The trunk of a humanoid robot needs one upright carrier for its computers and power units, about 2.8 kg in all, to be loaded on the bench.

Datum: middle of the lower shelf's top, x to the left, z up. The carrier stands on the plane y = 0.

- M3 screws come up through the shelf at x = ±70, and down through the upper beam (underside z = 171) at x = ±42.
- Rear: two AI computers 101 x 88 at x = ±51.5, z = 48, each with four M3 threads at ±25, ±34. Motion computer at z = 131, M3 at x = ±53.
- Front: power board at x = -38, z = 51, M3 at ±55, ±33, on 5 mm spacers. Bridge battery at z = 131, M3 at x = ±63, on 5 mm spacers. Contactor (z = 62) and pack selector (z = 20), both 66 wide and flat on the carrier, M3 at x = 36 and 92.
- Trunk walls at x = ±103. Shoulder drives, 70 in diameter, end at x = ±81, z = 129.

Walking shakes it constantly. 150 a year.

A plate that is screwed at top and bottom lets every unit be mounted and wired on the bench. It needs threads in its edges as well as its faces, so I mill it from 6 mm 6061 plate. Thin bent sheet would have no edge to tap.

The lower part is 204 mm wide and leaves 1 mm to each trunk wall. Above z = 89 it narrows to 138 mm, which keeps 12 mm from the ends of the shoulder drives.

The AI computers are screwed from the front, where the contactor and selector lie flat over some of those screws. Their heads are therefore sunk 3.2 mm. All other units use M3 threads through the full 6 mm.

Three windows between the screw patterns take out about 150 g. Their corners have 7 mm radii. After milling, the edges are drilled 8 mm deep and tapped, and the tray is tumbled and anodised.

The part in build123d (millimetres):

```python
"""Electronics tray. Here z counts from the robot's waist: the shelf's top, the brief's z = 0, lies at z = 263."""

import math
from dataclasses import dataclass, replace
from build123d import *

X, Y, Z = Vector(1, 0, 0), Vector(0, 1, 0), Vector(0, 0, 1)


def seat(at, normal, x_dir=None):
    """A face to build on: its middle, the way it looks, and where its angles start."""
    return Plane(tuple(at), x_dir=x_dir or (Y if abs(normal.X) > 0.9 else X), z_dir=normal)


def grid(us, vs):
    return tuple((u, v) for u in us for v in vs)


def both(value):
    return -value, value


def disc(d, at=(0, 0)):
    return Face(Wire.make_circle(d / 2, Plane((*at, 0))))


def outline(*corners):
    """A polygon through corners (u, v) or (u, v, radius)."""
    points, stops, edges = [Vector(*c[:2]) for c in corners], [], []
    for k, corner in enumerate(corners):
        p, r = points[k], corner[2] if len(corner) > 2 else 0
        a, b = (points[k - 1] - p).normalized(), (points[(k + 1) % len(points)] - p).normalized()
        half = math.radians(a.get_angle(b)) / 2
        stops.append([p + a * (r / math.tan(half)), p + (a + b).normalized() * (r / math.sin(half) - r), p + b * (r / math.tan(half))] if r else [p])
    for here, following in zip(stops, stops[1:] + stops[:1]):
        if len(here) > 1:
            edges.append(Edge.make_three_point_arc(*here))
        if (here[-1] - following[0]).length > 1e-6:
            edges.append(Edge.make_line(here[-1], following[0]))
    return Face(Wire(edges))


def symmetric(*corners):
    """An outline from its right half."""
    return outline(*corners, *((-c[0], *c[1:]) for c in reversed(corners)))


def rect(u0, u1, v0, v1, r=0):
    return outline((u0, v0, r), (u1, v0, r), (u1, v1, r), (u0, v1, r))


def pad(along, start, end, *faces, mode=Mode.ADD):
    """Extrudes faces between two heights along "x" (sketched in y, z), "y" (in x, z), "z" (in x, y) or a seat's normal."""
    plane = along if isinstance(along, Plane) else {"x": Plane.YZ, "y": Plane.XZ, "z": Plane.XY}[along]
    low, high = sorted((-start, -end) if isinstance(along, str) and along == "y" else (start, end))
    extrude([plane.offset(low) * face for face in faces], high - low, dir=plane.z_dir, mode=mode)


def cut(along, start, end, *faces):
    pad(along, start, end, *faces, mode=Mode.SUBTRACT)


COARSE = {2.5: 0.45, 3: 0.5, 4: 0.7, 5: 0.8, 6: 1, 8: 1.25, 10: 1.5}
CLEARANCE = {2.5: 2.9, 3: 3.4, 4: 4.5, 5: 5.5, 6: 6.6, 8: 9}
HEAD_D = {2.5: 4.5, 3: 5.5, 4: 7, 5: 8.5, 6: 10, 8: 13}  # ISO 4762


@dataclass(frozen=True)
class Bolts:
    """A pattern of cap screws. The seat is the face where the thread starts and looks toward the heads; grip is what lies under a head."""

    on: Plane
    spots: tuple
    m: float
    grip: float
    length: float

    @property
    def engaged(self):
        return self.length - self.grip


def holes(on, spots, d, start, end):
    cut(on, start, end, *(disc(d, spot) for spot in spots))


def clearance_holes(bolts, counterbore=0):
    holes(bolts.on, bolts.spots, CLEARANCE[bolts.m], 0, bolts.grip)
    if counterbore:
        holes(bolts.on, bolts.spots, HEAD_D[bolts.m] + 0.6, bolts.grip, bolts.grip + counterbore)


def tapped_holes(bolts, depth=None):
    """Drilled four pitches past the screw's tip, unless a depth is given."""
    holes(bolts.on, bolts.spots, bolts.m, 0, -(depth or math.ceil(bolts.engaged + 4 * COARSE[bolts.m])))


BOARD_T = 1.6
FRAME_X = 103
SHELF_T = 8
TRAY_T = 6
SHELF_Z = 255
TOP_Z = 434
TRAY_BOLTS = [Bolts(seat((0, 0, SHELF_Z + SHELF_T), -Z), grid(both(70), [0]), 3, 4.5, 10), Bolts(Plane.XY.offset(TOP_Z), grid(both(42), [0]), 3, 4.5, 10)]
TRAY_FRONT = seat((0, -TRAY_T / 2, 0), -Y)
TRAY_REAR = seat((0, TRAY_T / 2, 0), Y, -X)
TRAY_HUNG = seat(TRAY_FRONT.origin, -Y, -X)
POWER_W, POWER_H, POWER_AT, SPACER = 120, 76, (-38, 314), 5
BOXES = {  # bought units: width, height, thickness
    "AI computer": (101, 88, 46), "Motion computer": (116, 70, 42), "Bridge pack": (136, 70, 60), "Contactor": (66, 44, 46), "Pack selector": (66, 36, 30),
    "Converter": (92, 44, 22), "Bus gateway": (92, 26, 18), "Speaker": (70, 30, 26), "Safety relay": (120, 36, 23), "Brake chopper": (120, 36, 28),
    "Fuse block": (48, 24, 16), "Calf fuse": (38, 17, 14)}
AI_KIT = [("AI computer", TRAY_REAR, u, 311) for u in both(51.5)]
TRAY_KIT = [("Motion computer", TRAY_REAR, 0, 394), ("Contactor", TRAY_HUNG, -64, -325), ("Pack selector", TRAY_HUNG, -64, -283)]
BRIDGE_PACK = ("Bridge pack", TRAY_FRONT.offset(SPACER), 0, 394)  # on spacers, clear of the warm tray
AI_SPOTS = grid(both(25), both(34))
AI_BOLTS = [Bolts(seat((-u, TRAY_T / 2, v), -Y), AI_SPOTS, 3, 2.8, 8) for _, _, u, v in AI_KIT]
POWER_SPOTS = grid(both(POWER_W / 2 - 5), both(POWER_H / 2 - 5))
POWER_BOLTS = Bolts(seat((POWER_AT[0], -TRAY_T / 2, POWER_AT[1]), -Y), POWER_SPOTS, 3, SPACER + BOARD_T, 12)


def ear_bolts(name, on, u, v):
    return Bolts(on, grid([u + e for e in both(BOXES[name][0] / 2 - 5)], [v]), 3, 3, 8)


BRIDGE_PACK_BOLTS = replace(ear_bolts(*BRIDGE_PACK), on=TRAY_FRONT, grip=SPACER + 3, length=16)

with BuildPart() as piece:
    pad("y", *both(TRAY_T / 2), symmetric((FRAME_X - 1, SHELF_Z + SHELF_T), (FRAME_X - 1, 352, 4), (69, 352, 7), (69, 402, 7), (50, 410, 7), (50, TOP_Z)))
    cut("y", *both(TRAY_T / 2), rect(-82, -18, 286, 338, 7), rect(44, 84, 286, 338, 7), rect(-36, 36, 364, 424, 7))
    for bolts in TRAY_BOLTS:
        tapped_holes(bolts)
    for bolts in AI_BOLTS:
        clearance_holes(bolts, TRAY_T)
    for bolts in (POWER_BOLTS, BRIDGE_PACK_BOLTS, *(ear_bolts(*unit) for unit in TRAY_KIT)):
        tapped_holes(bolts, TRAY_T)

result = piece.part
```
